The battery cabinet needs a lid over its electronics, removable with a socket key. 2,000 a year, white, in living areas. People will lean a hand on it.

Datum: the body's top z = 0, its middle x = 0, and the rear face of the front's rim y = 0, rearward positive.

- The opening is 380 mm wide. At its sides the body's top is a flange, flat out to x = ±216, with M4 threads at x = ±202, y = 18.5, 94.5 and 170.5. They sit in a welded sheet body, so allow for some error.
- At the rear an upright sheet ends at z = 0, from y = 190 to 191.5. The side flanges end at y = 191.5 too. A connector panel on its rear face reaches back to y = 193.5 and up to z = −11.
- At the front nothing supports the lid.
- The front's rim stands 5 mm above the body. From the front, neither lid nor screw heads may show over it.

A folded sheet of 1.5 mm DC01, powder coated, rests on the two side flanges and on the rear upright. With screw heads of 2.2 mm it stands 3.7 mm high, hidden behind the rim.

The unsupported front edge is the weak side. It is folded down by 20 mm, which makes a beam across the 380 mm opening. This lip is 378 mm wide, so it drops into the opening and also locates the lid sideways. At both ends the sheet is notched back to let the lid lie flat on the flanges.

The rear edge is folded down by 10 mm, behind the upright, and closes the joint there. It ends at z = −8.5, just above the connector panel.

The lid is 430 mm wide, which leaves 13 mm outside the screws. Their holes are 5 mm for M4, to take up the welded body's error.

The part in build123d (millimetres):

```python
"""Top cover. Here y = 0 is the middle of the cabinet's depth, 116.5 behind the rear face of the front's rim."""

from build123d import *

DEPTH = 260
SHEET = 1.5
RIM_W = 12
COVER_HOLE = 5  # for M4 screws whose threads lie across bends and welds
FRONT_Y = SHEET - DEPTH / 2
STEP_Y = 75
OPENING_X, LID_W, LID_LIP, LID_BEAM = 190, 430, 10, 20
LID_Y = FRONT_Y + RIM_W + 0.5
LID_SCREWS = [(x, y) for x in (-202, 202) for y in (-98, -22, 54)]
SIDES = (-1, 1)


def folded(points, t, r=None):
    """Section of a folded sheet: the metal lies left of the line through the points; r is the inside radius."""
    corners = [Vector(p) for p in points]
    with BuildSketch() as section:
        with BuildLine():
            Polyline(corners)
            offset(amount=t, side=Side.LEFT, kind=Kind.INTERSECTION)
        make_face()
        for a, b, c in zip(corners, corners[1:], corners[2:]):
            outside = (b - a).cross(c - b).Z > 0
            near, far = section.vertices().sort_by_distance(b)[:2]
            for vertex, more in ((near, outside), (far, not outside)):
                fillet(section.vertices().sort_by_distance(vertex)[0], (r or t) + t * more)
    return section.sketch


end = STEP_Y + 2 * SHEET
with BuildPart() as lid:
    with BuildSketch(Plane.YZ):
        add(folded([(end, SHEET - LID_LIP), (end, SHEET), (LID_Y, SHEET), (LID_Y, SHEET - LID_BEAM)], SHEET))
    extrude(amount=LID_W / 2, both=True)
    with Locations([(side * LID_W / 2, LID_Y) for side in SIDES]):  # the front lip drops into the shell's opening
        Box(LID_W - 2 * OPENING_X + 2, 6 * SHEET, 3 * LID_BEAM, mode=Mode.SUBTRACT)
    with Locations(LID_SCREWS):
        Hole(COVER_HOLE / 2)

result = lid.part
```
